Each drive wheel of a small floor robot turns on a 10 mm acetal axle, borne by one of these parts in each side wall of its gear case. Measured along the axle from the case's middle, the wall lies from 10.5 to 12 mm at the case's split, leans inward by 1 degree above and below it, and has a 13.05 mm round seat, split along the axle between the case's two halves; a shoulder on the axle comes out to 9.1 mm, the wheel starts at 17 mm, and the tyre's middle is at 25.6 mm. The axle turns at 65 rpm in silicone grease, with fine dust outside, and a person leaning on the robot can put 150 N on the tyre, hence about 250 N on the outer bearing. The yearly need is 400,000.

Slow turning and a rare heavy load suit a plain bearing. PA6 runs well against the acetal axle, and moulding gives the flange for nothing.

The bore is 10.2 mm, 0.2 over the axle, and the outside 13 mm, so the wall is 1.4 mm. Over 2.9 mm of bearing length, 250 N gives 250 / (10 x 2.9) = 8.6 MPa, which PA6 bears at rest.

A flange 15.4 mm wide and 1 mm thick lies inside the case, between wall and axle shoulder, with 0.2 mm of play to the shoulder. To the wall it has 0.2 mm at the split but, as the wall leans in, only 0.2 - 7.7 x tan 1° = 0.07 mm at the flange's top and bottom, which still clears. So the bush can't move out or in once the case is closed, and needs no pressing. The body reaches at least 0.5 mm past the wall's outside. A 0.3 mm chamfer on the flanged end leads the axle in.

CAD program (CadQuery, mm):

```python
"""Axle bush. z = 0 is the flange's inner face, 9.3 mm from the case's middle; z runs outward along the axle."""

import cadquery as cq

JOURNAL = 10
BUSH_D = 13
BUSH_L = 3.2

bush = (
    cq.Workplane("XZ")
    .polyline([
        (JOURNAL / 2 + 0.4, 0),
        (BUSH_D / 2 + 1.2, 0),
        (BUSH_D / 2 + 1.2, 1),
        (BUSH_D / 2, 1),
        (BUSH_D / 2, BUSH_L),
        (JOURNAL / 2 + 0.1, BUSH_L),
        (JOURNAL / 2 + 0.1, 0.3),
    ])
    .close()
    .revolve(360, (0, 0, 0), (0, 1, 0))
)

result = bush
```
